Before the first bond of each wire, a small clamp drags on the gold wire and so pulls the melted ball up into the bonding tool. The wire runs down between two equal pads. Design the pad.

- Wire: gold, 18 to 75 µm thick, vertical. An eyelet above, with a 1 mm bore, lets it wander by about 0.5 mm either way.
- One pad sits on a fixed flat face, the other on a spring leaf. These faces are 6 mm apart, and the wire runs midway between them.
- The leaf is 0.3 mm thick and 8 mm high at its tip, which ends 4 mm in front of the wire. A 2 mm plunger pushes on it 12 mm behind the wire.
- Clamping force: 6 gf. The wire slides through under this force and must not be scraped.
- The pads are wiped with alcohol.
- Quantity: 400 a year.

Soft gold wire, down to 18 µm, slides between these faces under 0.06 N. What matters is one smooth, flat face that stays so.

A disc of 303 stainless with a rounded rim is enough. It is much harder than gold, doesn't rust, and takes alcohol. It is turned from bar, and the face on the wire is then ground: facing on a lathe leaves ridges and often a pip at the centre, just where the wire runs.

The thickness is 3 mm, half of the 6 mm between the two seats, so both pads are the same piece and meet on the wire's line.

The diameter is 7 mm. That stays inside the leaf's 8 mm tip. Within the rounded rim the flat face is 6 mm across, which leaves 2.5 mm beside a wire that has wandered by 0.5 mm and spreads the 6 gf over about 6 mm of wire. The back is flat and is glued to its seat, as a screw would need a hole in the face or a thicker pad.

The rim of the ground face has a radius of 0.5 mm. The wire enters and leaves over this rim, at a slant when it has wandered in the eyelet, and a sharp one would scrape it. The radius is polished after grinding, which leaves a burr there. Both pads are glued with the rounded rim toward the wire.

The model, in OpenSCAD:

```openscad
// Drag pad. Its top is the face on the wire.

$fn = 96;

d = 7;
length = 3;
rim = 0.5;  // radius that the wire slides over, polished after grinding

rotate_extrude()
    polygon([
        [0, 0],
        [d / 2, 0],
        for (a = [0 : 360 / $fn : 90])
            [d / 2 - rim + rim * cos(a), length - rim + rim * sin(a)],
        [0, length]
    ]);
```
